A drone's tail needs a fixed horizontal surface on each side, removable for repair, with at least 0.033 m² of plan area a side including its elevator. Take the root face and the axis of an 8 mm carbon tube as datums. The tube enters by 94 mm. A plastic tongue, 14 mm wide and 4 mm thick, centred 26 mm ahead of the tube, enters by 31 mm; it is bonded in and sets the angle, and a screw in the tail clamps its inner end, which holds the surface on. The tube is not glued into this part. The elevator occupies 1 to 201 mm from the root. It turns about a line 45 mm behind the tube, has a nose radius of 7.1 mm and ends 64 mm behind that line. Its two hinges have 3 mm shanks, 22 mm long from the hinge line, at 81 and 181 mm. The air load reaches 9 N. Yearly need: 1,200.

With 9 N acting about 122 mm out, the root sees 1.1 N m. The carbon tube carries it and presses on the foam with about 0.1 MPa over its 94 mm, so solid rigid foam is enough. It is moulded with its own skin.

The surface is 244 mm long and 156 mm deep, or 0.038 m² before the tip's rounding. The section is symmetrical and about 17 mm thick, with its tube and tongue on the chord plane. The same moulding therefore serves left and right, turned over.

A slide forms the 8.1 mm tube hole and the tongue's slot, 14.2 x 4.2 mm, which leaves room for glue. The bay clears the elevator's round nose by 0.7 mm and its end by 1 mm. Outside it the fixed tip runs to the trailing edge and shields the elevator's end. The 3.1 mm hinge holes are drilled, as they lie across the slide.

CAD program (build123d, mm):

```python
"""Stabilizer.

x runs outward, with the root face at x = 46; y runs aft, with the tube's axis at y = 771; z = 0 is the chord plane.
"""

import math
from itertools import accumulate
from build123d import *

POD = [  # the fuselage's sections, each beginning with its y; only the last y is used here, as the trailing edge
    (-285, 39, 188, 266, 227, 2.0, 2.0),
    (-282, 43, 184, 270, 227, 2.0, 2.1),
    (-270, 49, 178, 274, 226, 2.2, 2.4),
    (-245, 55, 170, 280, 225, 2.5, 2.7),
    (-215, 60, 163, 285, 224, 2.8, 3.0),
    (-150, 68, 155, 296, 224, 3.4, 3.4),
    (-75, 75, 151, 306, 224, 3.4, 3.6),
    (30, 79, 150, 308, 225, 2.9, 3.5),
    (130, 79, 152, 305, 226, 2.8, 3.4),
    (230, 76, 158, 296, 226, 3.0, 3.2),
    (300, 72, 164, 288, 225, 3.0, 3.1),
    (450, 60, 177, 272, 220, 3.0, 3.0),
    (595, 49, 186, 259, 216, 3.0, 3.0),
    (700, 45, 190, 250, 215, 3.0, 3.0),
    (820, 44, 199, 232, 215, 3.0, 3.0),
    (880, 40, 208, 220, 214.5, 3.0, 3.0),
]
END_Y = POD[-1][0]
BOND = 0.1  # glue line
LEAD = 0.5
PLATE = 4
EDGE_T = 3.2  # trailing edges are as thin as foam fills
END_GAP = 1
HINGE_L = 22
HINGE_HOLE = 3.1
STAB_Y = 724
STAB_T = 16
STAB_ROOT = 46
STAB_TIP = 290
ELEVATOR_Y = 816
ELEVATOR_TIP = 247
STAB_CAP = [(282, 725, 880, 15), (287, 729, 878, 11), (289.5, 736, 875, 6), (STAB_TIP, 742, 872, 3)]
HINGE_GAP, TAIL_HINGES = 0.7, (20, 120)  # from a flap's tip to each hinge
TAIL_TUBE_D = 8
STAB_TUBE_L = 280
STAB_TUBE_Y = 771
TONGUE, TONGUE_AT, TONGUE_END = (52, 14), (31, 745), 6  # a screw clamps each stabilizer's tongue at this x and y
X, Y, Z = Vector(1, 0, 0), Vector(0, 1, 0), Vector(0, 0, 1)
CUT = Mode.SUBTRACT
ON_BASE = (Align.CENTER, Align.CENTER, Align.MIN)
FAR = 1200


def at(point, way=Z, along=None):
    """The place whose z points that way, and whose x points along."""
    return Plane(point, x_dir=along, z_dir=way).location


def both(size):
    return -size, size


def around(middle, size):
    return middle - size / 2, middle + size / 2


def block(x, y, z):
    """A block between two limits on each axis."""
    low, high = zip(*(sorted(limits) for limits in (x, y, z)))
    return Solid.make_box(*(b - a for a, b in zip(low, high)), Plane(low))


def slab(x, y, z, mode=Mode.ADD):
    add(block(x, y, z), mode=mode)


def rods(points, way, length, d, mode=Mode.ADD):
    """Posts, or with CUT holes, from each point that way."""
    with Locations(*[at(point, way) for point in points]):
        Cylinder(d / 2, length, align=ON_BASE, mode=mode)


def bores(points, way, length, d, lead=LEAD):
    """Holes with a lead-in chamfer at the mouth."""
    cutter = Solid.make_cylinder(d / 2, length).fuse(Solid.make_cone(d / 2 + lead, d / 2, lead))
    with Locations(*[at(point, way) for point in points]):
        add(cutter, mode=CUT)


def fair(rows, place):
    """The sizes at a place, on curves through the rows that never overshoot them; a row begins with its place."""
    k = min(max(sum(row[0] <= place for row in rows) - 1, 0), len(rows) - 2)

    def rate(i, j):
        i = min(max(i, 0), len(rows) - 2)
        return (rows[i + 1][j] - rows[i][j]) / (rows[i + 1][0] - rows[i][0])

    def slope(i, j):
        p, q = rate(i - 1, j), rate(i, j)
        return 2 * p * q / (p + q) if p * q > 0 else 0

    h = rows[k + 1][0] - rows[k][0]
    t = (place - rows[k][0]) / h
    return [(1 + 2 * t) * (1 - t) ** 2 * rows[k][j] + t * (1 - t) ** 2 * h * slope(k, j)
            + t * t * (3 - 2 * t) * rows[k + 1][j] + t * t * (t - 1) * h * slope(k + 1, j) for j in range(1, len(rows[0]))]


def even(rows, count):
    """Rows at even steps along a tip's outline, for a fair loft."""
    run = [0, *accumulate(math.hypot(b[0] - a[0], (b[1] - a[1] + a[2] - b[2]) / 2) for a, b in zip(rows, rows[1:]))]
    return [fair([(s, *row) for s, row in zip(run, rows)], run[-1] * k / (count - 1)) for k in range(count)]


def tail_half(y, front, rear, thick):
    """Half the thickness of a symmetric NACA section at y."""
    u = max((y - front) / (rear - front), 0)
    return 5 * thick * (0.2969 * u ** 0.5 - 0.126 * u - 0.3516 * u ** 2 + 0.2843 * u ** 3 - 0.1036 * u ** 4) + u * EDGE_T / 2


def tail_section(x, front, rear, thick):
    """A tail surface's section at x, with its thickness along z."""
    places = [(front + (rear - front) * (k / 10) ** 2, k) for k in range(-10, 11)]
    points = [Vector(x, y, math.copysign(tail_half(y, front, rear, thick), k)) for y, k in places]
    return Wire([Edge.make_spline(points, parameters=list(range(21))), Edge.make_line(points[-1], points[0])])


STAB = [(x, STAB_Y, END_Y, STAB_T) for x in (STAB_ROOT, STAB_TIP - 16)]
ELEVATOR_R = tail_half(ELEVATOR_Y, *STAB[0][1:])
ELEVATOR_ENDS = [(x, ELEVATOR_R) for x in (STAB_ROOT + END_GAP, ELEVATOR_TIP)]


def tail_holes(tip, hinge, way):
    """From the pins of a tail flap's two hinges, that way."""
    return [(Vector(tip - inward, hinge, 0), way) for inward in TAIL_HINGES]


def fixed_surface(rows, cap, hinge, ends, tube, tube_end):
    """A stabilizer or fin along x, with the bay for its flap and the hole for its tube."""
    add(Solid.make_loft([tail_section(*row) for row in rows], True))
    add(Solid.make_loft([tail_section(*row) for row in even(rows[1:] + cap, 8)]))
    slab((0, ends[1][0] + END_GAP), (hinge - ends[0][1] - HINGE_GAP, FAR), both(20), CUT)
    bores([(rows[0][0], tube, 0)], X, tube_end - rows[0][0] + 1, TAIL_TUBE_D + BOND)


def stabilizer_blank():
    with BuildPart() as stabilizer:
        fixed_surface(STAB, STAB_CAP, ELEVATOR_Y, ELEVATOR_ENDS, STAB_TUBE_Y, STAB_TUBE_L / 2)
        slab((0, TONGUE_AT[0] - TONGUE_END + TONGUE[0]), around(TONGUE_AT[1], TONGUE[1] + 2 * BOND), both(PLATE / 2 + BOND), CUT)
    return stabilizer.part


blank = stabilizer_blank()
holes = tail_holes(ELEVATOR_TIP, ELEVATOR_Y, -Y)

with BuildPart() as part:
    add(blank)
    for pin, way in holes:
        rods([pin], way, HINGE_L + LEAD, HINGE_HOLE, CUT)

result = part.part
```
